Two of these fasteners, 80 mm apart, clamp a handle guard, the side wall of an outdoor steel switch box and an inner mechanism bracket into one stack, which makes 120,000 a year. Counting inward from the guard's outer face, the sheets are 1.5, 1.2 and 2 mm thick, all with 4.2 mm holes, and the inner end comes out in a round recess 9 mm across at its floor and 5 mm deep. When the handle is hauled with 100 N at 114 mm from its pivot, it pushes the guard along the wall at a lever arm of 54 mm, so with 100 x 114 / 54 = 211 N, shared by the pair.

The joint is never undone and must not work loose as the handle hits its stops, so a solid rivet suits it better than a screw. It also leaves no nut to fit inside the recess. At this volume it is cold headed from C10C, which is soft enough to be set after fitting, and zinc plated.

The shank is 4 mm across for the 4.2 mm holes and 4.7 mm long between the heads, the sum of the three sheets. Even one rivet alone would see only 211 / 12.6 = 17 N/mm² in shear, so strength doesn't decide the diameter.

The outer head is 8.5 mm across and only 1.2 mm high; it covers the hole from rain. The set head is 6.4 mm across and 1.8 mm high. It leaves 1.3 mm all round in the recess and stays below its rim.

The part in build123d (millimetres):

```python
"""Rivet, drawn as set in place. z = 0 is the top of the outer head and z runs inward; the guard's outer face is at z = 1.2."""

from build123d import *

T = 1.2
GUARD_T = 1.5
RIVET_D = 4
RIVET_HEAD = 8.5
PLATE = 2
RIVET = [(RIVET_HEAD, 1.2), (RIVET_D, GUARD_T + T + PLATE), (6.4, 1.8)]
steps = RIVET

with BuildPart() as pin:
    z = 0
    for d, length in steps:
        with Locations((0, 0, z + length / 2)):
            Cylinder(d / 2, length)
        z += length
    rims = pin.edges().filter_by(GeomType.CIRCLE).sort_by(Axis.Z)
    fillet([rims[0], rims[-1]], 0.3)

result = pin.part
```
